Two upright walls in the nose of a driverless stacker carry the plate from which its steered drive wheel hangs; design one wall, of which 80 are needed a year. Measured from the base plate's top and the bulkhead's front face, to both of which it is welded, the drive plate's underside lies 311 mm up and its M12 screws, which reach 20 mm below it, stand 140, 250, 360 and 470 mm ahead, on a line 205 mm from the steering axis, while an M5 screw for a cable clip enters the side 64.5 mm ahead and 221 mm up. The wheel pushes the drive plate upward and pulls up to 9.2 kN through the wall, whose room runs from 185 to 225 mm beside the steering axis.

The load pulls the drive plate off the wall, so the threads and the weld at the foot matter more than the plate's section. On average each M12 takes 9.2 / 4 = 2.3 kN.

The wall is a plain rectangle, 500 × 311 mm, laser cut from 20 mm S355. The thickness comes from the screws: an M12 thread in the edge leaves 4 mm of steel on each side, where a 15 mm plate would leave 1.5. It also keeps 10 mm clear of both limits.

The threads are 24 mm deep, for screws that reach 20. The foremost stands 30 mm from the front end. The clip's M5 thread is blind, 9 mm deep.

The top edge is the drive plate's seat, so it is faced and tapped while the plate is loose. Both walls are then screwed to a flat jig plate during welding, which keeps their seats level with each other.

The model, in CadQuery:

```python
"""Drive web.

x runs aft, with the bulkhead's front face at x = 430; y runs up from the floor, with the base plate's top at y = 70; z runs through the thickness.
So FORE points down the wall, and DOWN into its side.
"""

import cadquery as cq

CLEARANCE = 50
BASE_T = 20
BULKHEAD_Y = 430
FLOOR_Z = CLEARANCE + BASE_T
STEER_Y = 70
GEAR_Z = 320
GEAR_H = 29
SLEW = dict(bore=160, outside=295, width=35, inner_pcd=184, outer_pcd=270, holes=12, sink=11)
SLEW_Z = GEAR_Z + GEAR_H
SLEW_RECESS = 3
DRIVE_PLATE_Z = SLEW_Z + SLEW["width"] - SLEW_RECESS
WEB_T = 20
WEB_FRONT_Y = -70
WEB_SCREW_Y = (-110, 0, 110, 220)
WEB_THREAD = 24
CLIPS = {4: (10, 1.2, 4, 10), 7: (10, 1.2, 4, 11.5), 15: (12, 1.4, 5, 15.5), 25: (12, 1.4, 5, 20.5)}  # P-clips by their bore: width, band, screw, and its distance from the cable
WEB_CLIP_AT = (350, 291)
CLIP_THREAD = 9
PITCH = {3: 0.5, 4: 0.7, 5: 0.8, 6: 1, 8: 1.25, 10: 1.5, 12: 1.75, 16: 2}
DOWN = (0, 0, -1)
FORE = (0, -1, 0)


def tapped(body, size, depth, points, way):
    """Blind threads that run that way from the points, drilled three pitches deeper."""
    drill = round(size - PITCH[size], 1)
    for point in points:
        place = cq.Workplane(cq.Plane(origin=point, normal=way))
        body = body.copyWorkplane(place).circle(size / 2).cutBlind(depth)
        body = body.copyWorkplane(place).circle(drill / 2).cutBlind(depth + 3 * PITCH[size])
    return body


WEB_CLIP_SCREW = (WEB_CLIP_AT[0] + CLIPS[15][3], WEB_CLIP_AT[1], WEB_T)

plate = (
    cq.Workplane("XY", origin=(WEB_FRONT_Y, FLOOR_Z, 0))
    .rect(BULKHEAD_Y - WEB_FRONT_Y, DRIVE_PLATE_Z - FLOOR_Z, centered=False)
    .extrude(WEB_T)
)
plate = tapped(plate, 12, WEB_THREAD, [(STEER_Y + y, DRIVE_PLATE_Z, WEB_T / 2) for y in WEB_SCREW_Y], FORE)
plate = tapped(plate, 5, CLIP_THREAD, [WEB_CLIP_SCREW], DOWN)

result = plate
```
